This part joins a walking robot's two legs to its waist. The datum is the waist's turning axis.

- Three yaw servos must pass through it, each 30 mm wide, reaching 15 mm ahead of its axis and 50 mm behind. The waist's is at the datum. The hips' are 83 mm to each side and 5 mm behind.
- Each servo's bearing block bolts flat to this part with six M3 × 12 screws, threaded in the block. From the servo's axis they are 17.5 mm ahead and 17.5 to each side, then 20 and 46 mm behind and 19 to each side. The hip blocks hang below; the waist block lies on top.
- The waist yaw servo's lead passes down between waist and left hip.
- Body shells are held by horizontal M3 screws: two in front, 28 mm ahead and 88 to each side, and two behind, 62 mm back and 42 to each side.
- Load: on one leg, a hip brings 17 N m of sideways bending.
- Five a year.

The three blocks bolt to two parallel faces, so the part is a flat plate, 216 × 90 × 6 mm, laser-cut from 6061-T6. The front and rear edges lie where the shell screws enter. Those four M3 holes are drilled and tapped 9 mm deep into the edges, and 6 mm of thickness leaves 1.5 mm above and below them.

Each servo window is 30.8 mm wide and about 66 mm long, with 0.4 mm of room at the sides. Two more windows, 23 × 50 mm, lighten the plate and let the lead through. Their 8 mm corner radii avoid sharp notches, and 14.6 mm of plate stays on each side of them for the block screws.

The weakest section crosses a hip window, where 24 mm of plate is left. Its section modulus is 24 × 6² / 6 = 144 mm³, less 5 % for a shell screw's hole, so 17 N m gives about 124 MPa even without the block bolted over it. That is about half of what 6061-T6 yields at.

CAD program (FreeCAD, mm):

```python
"""Pelvis plate."""

import math
import FreeCAD as App
import Part
from FreeCAD import Vector

SWIVEL_WIDTH, SWIVEL_TAIL = 30, 50
CLEAR = {2: 2.4, 2.2: 2.6, 2.9: 3.4, 3: 3.4, 4: 4.5, 4.8: 5.4, 5: 5.5}  # ISO 273
THREAD_DEPTH = {2: 7, 3: 9, 4: 10, 5: 10}
LEG_X, LEG_Y = 83, 5
BLOCK_BOLTS = [(x, s * y) for x, y in ((-17.5, 17.5), (20, 19), (46, 19)) for s in (-1, 1)]
PELVIS_T = 6
PELVIS_POSTS = {-1: (88, -28), 1: (42, 62)}  # x, y on the plate's front and rear edge
Z = Vector(0, 0, 1)
SIDES = (1, -1)


def both(half):
    return -half, half


def panel(xs, ys, r):
    box = Part.makeBox(xs[1] - xs[0], ys[1] - ys[0], PELVIS_T, Vector(xs[0], ys[0], 0))
    return box.makeFillet(r, [e for e in box.Edges if e.BoundBox.ZLength > PELVIS_T / 2])


def swivel_window(w, r):
    """A servo's window along x: round about the horn, with corners of radius r at the tail."""
    x, y = SWIVEL_TAIL - 2.5, w - r
    k = r * math.sqrt(0.5)
    edges = [
        Part.Arc(Vector(0, w, 0), Vector(-w, 0, 0), Vector(0, -w, 0)),
        Part.LineSegment(Vector(0, -w, 0), Vector(x, -w, 0)),
        Part.Arc(Vector(x, -w, 0), Vector(x + k, -y - k, 0), Vector(x + r, -y, 0)),
        Part.LineSegment(Vector(x + r, -y, 0), Vector(x + r, y, 0)),
        Part.Arc(Vector(x + r, y, 0), Vector(x + k, y + k, 0), Vector(x, w, 0)),
        Part.LineSegment(Vector(x, w, 0), Vector(0, w, 0)),
    ]
    return Part.Face(Part.Wire([e.toShape() for e in edges])).extrude(Z * PELVIS_T)


HIP_BLOCKS = [App.Placement(Vector(s * LEG_X, LEG_Y, 0), App.Rotation(Z, 90)) for s in SIDES]
WAIST_BLOCK = App.Placement(Vector(0, 0, 0), App.Rotation(Z, 90))

window = swivel_window(SWIVEL_WIDTH / 2 + 0.4, 3)
plate = panel(both(LEG_X + 25), (PELVIS_POSTS[-1][1], PELVIS_POSTS[1][1]), 9)

cuts = []
for place in (*HIP_BLOCKS, WAIST_BLOCK):
    cuts.append(window.transformed(place.toMatrix()))
    for x, y in BLOCK_BOLTS:
        cuts.append(Part.makeCylinder(CLEAR[3] / 2, PELVIS_T + 2, place.multVec(Vector(x, y, -1))))
for s in SIDES:
    cuts.append(panel(sorted((s * 30, s * 53)), (-8, 42), 8))
    for way, (x, y) in PELVIS_POSTS.items():
        cuts.append(Part.makeCylinder(3 / 2, THREAD_DEPTH[3], Vector(s * x, y, PELVIS_T / 2), Vector(0, -way, 0)))

result = plate.cut(cuts)
Part.show(result)
```
